Mud kills track wheel bearings. Design the ring that sits outside each one, holding the bearing in place and keeping dirt off its seal.

Measure from the bearing's outer face:

- The bearing is a 6204: inner ring 20 mm bore and 28.6 outside, outer ring 47 outside. The inner ring stands still; the outer ring turns with the wheel.
- The wheel's face is flush with the bearing and turns too. It is flat out to at least 64 mm diameter.
- The axle is 20 mm across here.
- A fixed frame plate lies 10.5 mm out. The axle nut squeezes plate, your ring and inner ring together with up to 30 kN.

The wheel's weight goes from axle to plate, not through your part. It works in wet soil. Quantity: 7,200 a year.

The ring does two jobs: a spacer that passes the clamp force, and a shield that must not touch anything turning.

The spacer is 10.5 mm long with a 20.2 mm bore, to slide over the axle. Its foot is 27 mm across, inside the inner ring's 28.6, so it presses on that ring alone. The ring's chamfer can take 1.5 mm all round its bore, so contact may start only at 23 mm diameter: 30 kN on 157 mm² is 191 MPa, which S235 bears.

The shield starts 1 mm off the bearing face. At 50 mm diameter it covers the outer ring and the edge of its seat, leaving a narrow gap for dirt to find. It is 2 mm thick at the rim and 4 mm at the root.

Every surface is round about one axis, so at 7,200 a year it is turned and parted off bar, then faced on the second side. Tumbling takes off the burrs, and zinc plating protects it without filling the bore.

The part in CadQuery (millimetres):

```python
"""Dirt collar."""

import cadquery as cq

WHEEL_BEARING = (20, 28.6, 47, 14)
COLLAR_D = 50
COLLAR_L = 10.5

COLLAR = [
    (WHEEL_BEARING[0] / 2 + 0.1, 0),
    (13.5, 0),
    (13.5, 1),
    (COLLAR_D / 2, 1),
    (COLLAR_D / 2, 3),
    (15, 5),
    (15, COLLAR_L),
    (WHEEL_BEARING[0] / 2 + 0.1, COLLAR_L),
]

# bears on the inner ring and shields the bearing's seal
result = cq.Workplane("XZ").polyline(COLLAR).close().revolve(360, (0, 0, 0), (0, 1, 0))
```
